This piece links three things on the right of a push cultivator: the frame, the handle and the tool head. A mirror-image partner stands on the left. Datum: the frame bolt (M6) at the tool's middle plane.

- At the frame bolt it fills the space from the middle plane to a rail 18 mm to the right.
- Below, an M8 bolt with a 15 mm spacer joins it to its partner, 163 mm down a line leaning 21.5° forward.
- The tool head clamps across both partners' front and rear edges, with its bolt between them. The bolt can be set from 111 to 152 mm down that line; the clamp is 25 mm wide inside and reaches 28 mm above the bolt and 17 mm below.
- Above, an M8 bolt holds it to the handle's flat inner face at 80 mm forward, 115 mm right, 361 mm up. The handle is 44 mm deep, rises rearward at 37.7° and splays outward by 8.6°.
- The handle bolt must be resettable over 45 mm, in steps of 20 mm or less.
- Worst load: 51 N m about the frame bolt.
- Outdoors; 10,000 a year.

One 18 x 1.5 mm S355 tube, bent and pressed flat at both ends, makes all three connections. With all 51 N m on this side, the stress is 51,000 / 296 mm³ = 172 MPa, under half of yield. The frame bolt's hole runs along the neutral axis, so it costs little strength.

The foot is pressed flat on the tube's middle. It is 3 mm thick and 27 mm from front to rear, so it offers the clamp its edges. Its inner face is 7.5 mm from the middle plane, which leaves a 15 mm slot beside the partner. The flat begins 89 mm down. At its highest setting the clamp laps the swelling above by 6 mm, where the pair has grown to 25 mm wide and just fills it.

Two bends, of about 44° and 20° at 54 mm radius, carry the tube out to the handle. Both stay clear of the holes and the pressed lengths.

The top has four 8.5 mm holes at 18 mm pitch, 54 mm in all. Its flat is 97 mm long, so it reaches past the handle's lower edge even at the lowest hole. The finish is powder coating.

CAD program (CadQuery, mm):

```python
"""Right support."""

from math import cos, pi, radians, sin
import cadquery as cq

WHEEL_D = 610
SLEEVE_L = 86
AXLE = cq.Vector(0, 0, WHEEL_D / 2)
M8_HOLE = 8.5
PIVOT_HOLE = 6.4
TUBE_D, TUBE_BEND = 18, 54
TUBE_WALL = 1.5
FLAT_T, FLAT_W = 2 * TUBE_WALL, pi * (TUBE_D - TUBE_WALL) / 2 + TUBE_WALL
FLAT_EDGE, SWELL = 0.15, 1.2 * TUBE_D  # from a flat to the full round
END_R = 22  # the tips of the flats are cropped round
RAIL_L, RAIL_SLOPE = 445, 11
RAIL_WAY = cq.Vector(cos(radians(RAIL_SLOPE)), 0, sin(radians(RAIL_SLOPE)))
FRAME_BOLT = AXLE - RAIL_WAY * RAIL_L
HANDLE_SLOPE, HANDLE_SPLAY = 37.7, 8.6
HEIGHT_BOLT = 456
BRACKET_T = 3
BRACKET_KNEE = 15
FOOT_RAKE, FOOT_BOLT, FOOT_END, FOOT_FLAT = 21.5, 163, 11, 85
SUPPORT_KNEE = 44
TOP_ANGLE, TOP_END = 69, 30  # angle to the handle; length beyond its bolt
TOP_FLAT, TOP_KNEE = 97, 102  # the handle lies flat at the lowest hole too
HEIGHT_HOLES, HEIGHT_PITCH = (1, 0, -1, -2), 18  # counted from the hole in use
DOWN = cq.Vector(sin(radians(FOOT_RAKE)), 0, -cos(radians(FOOT_RAKE)))


def outward(side):
    """The face of a rail on which the bracket lies: x up the handle, z outward. Side -1 is the right, 1 the left."""
    up = cq.Vector(-cos(radians(HANDLE_SLOPE)), 0, sin(radians(HANDLE_SLOPE)))
    origin = AXLE + cq.Vector(0, side * (SLEEVE_L / 2 + FLAT_T), 0)
    return cq.Location(cq.Plane(origin, up, cq.Vector(0, side, 0)))


BRACKET_ARM = (
    cq.Location((BRACKET_KNEE, 0, BRACKET_T))
    * cq.Location((0, 0, 0), (0, 1, 0), -HANDLE_SPLAY)
    * cq.Location((-BRACKET_KNEE, 0, 0))
)


def on_handle(side, along, height):
    """A place on a handle's centre line, height from its inner face, z outward."""
    return outward(side) * BRACKET_ARM * cq.Location((along, 0, height))


def swelling(d, at, thick, wide, full_at):
    """A loft along z from a flat with chamfered corners to a full round."""
    x, y, e = thick / 2, wide / 2, FLAT_EDGE
    outline = [(x, e - y), (x, y - e), (x - e, y), (e - x, y), (-x, y - e), (-x, e - y), (e - x, -y), (x - e, -y)]
    shut = cq.Wire.makePolygon([cq.Vector(px, py, at) for px, py in outline], close=True)
    full = cq.Wire.assembleEdges([
        cq.Edge.makeCircle(d / 2, cq.Vector(0, 0, full_at), cq.Vector(0, 0, 1), quarter + start, quarter + stop)
        for quarter in range(0, 360, 90) for start, stop in ((-3, 3), (3, 87))
    ])  # an arc for each side and each corner
    return cq.Solid.makeLoft([shut, full], True)


def pressed_end(length):
    """A tube's end pressed flat, along z from its tip and thin along x."""
    outside = swelling(TUBE_D, length, FLAT_T, FLAT_W, length + SWELL)
    inside = swelling(TUBE_D - FLAT_T, length + 1.2, 0.5, FLAT_W - FLAT_T - 0.3, length + SWELL)
    crop = (
        cq.Workplane("YZ")
        .rect(2 * END_R, END_R)
        .extrude(FLAT_T, both=True)
        .cut(cq.Workplane("YZ").center(0, END_R).circle(END_R).extrude(2 * FLAT_T, both=True))
    )
    return (
        cq.Workplane("XY")
        .rect(FLAT_T, FLAT_W)
        .extrude(length)
        .edges("|Z")
        .chamfer(FLAT_EDGE)
        .union(cq.Workplane(obj=outside).cut(inside))
        .cut(crop)
    )


def frame_tube(corners, flats, holes):
    """A tube bent through corners. flats: length and normal at each end; holes: place, direction and diameter."""
    tips = [
        cq.Plane(tip, normal, inner - tip)
        for tip, inner, (_, normal) in zip((corners[0], corners[-1]), (corners[1], corners[-2]), flats)
    ]
    first, last = (tip.origin + tip.zDir * (length + SWELL) for tip, (length, _) in zip(tips, flats))
    path = cq.Wire.makePolygon([first, *corners[1:-1], last]).fillet(TUBE_BEND)
    tube = (
        cq.Workplane(tips[0])
        .workplane(offset=flats[0][0] + SWELL)
        .circle(TUBE_D / 2)
        .circle(TUBE_D / 2 - TUBE_WALL)
        .sweep(path)
    )
    for tip, (length, _) in zip(tips, flats):
        tube = tube.union(cq.Workplane(obj=pressed_end(length).val().moved(cq.Location(tip))))
    for at, way, d in holes:
        tube = tube.cut(cq.Solid.makeCylinder(d / 2, 1.5 * TUBE_D, at - way * (0.75 * TUBE_D), way))
    return tube


def support_layout(side):
    """About the frame bolt: the foot lies beside its mate, the top on the inner face of its handle."""
    top = cq.Plane(
        cq.Location(FRAME_BOLT * -1)
        * on_handle(side, HEIGHT_BOLT, -FLAT_T / 2)
        * cq.Location((0, 0, 0), (0, 0, 1), side * TOP_ANGLE)
    )
    middle, normal = cq.Vector(0, side * TUBE_D / 2, 0), cq.Vector(0, 1, 0)
    corners = [
        middle + DOWN * (FOOT_BOLT + FOOT_END),
        middle - DOWN * SUPPORT_KNEE,
        top.origin - top.xDir * TOP_KNEE,
        top.origin + top.xDir * TOP_END,
    ]
    holes = [
        (middle + DOWN * FOOT_BOLT, normal, M8_HOLE),
        (middle, normal, PIVOT_HOLE),
        *((top.origin + top.xDir * (k * HEIGHT_PITCH), top.zDir, M8_HOLE) for k in HEIGHT_HOLES),
    ]
    return corners, [(FOOT_FLAT, normal), (TOP_FLAT, top.zDir)], holes


result = frame_tube(*support_layout(-1))
```
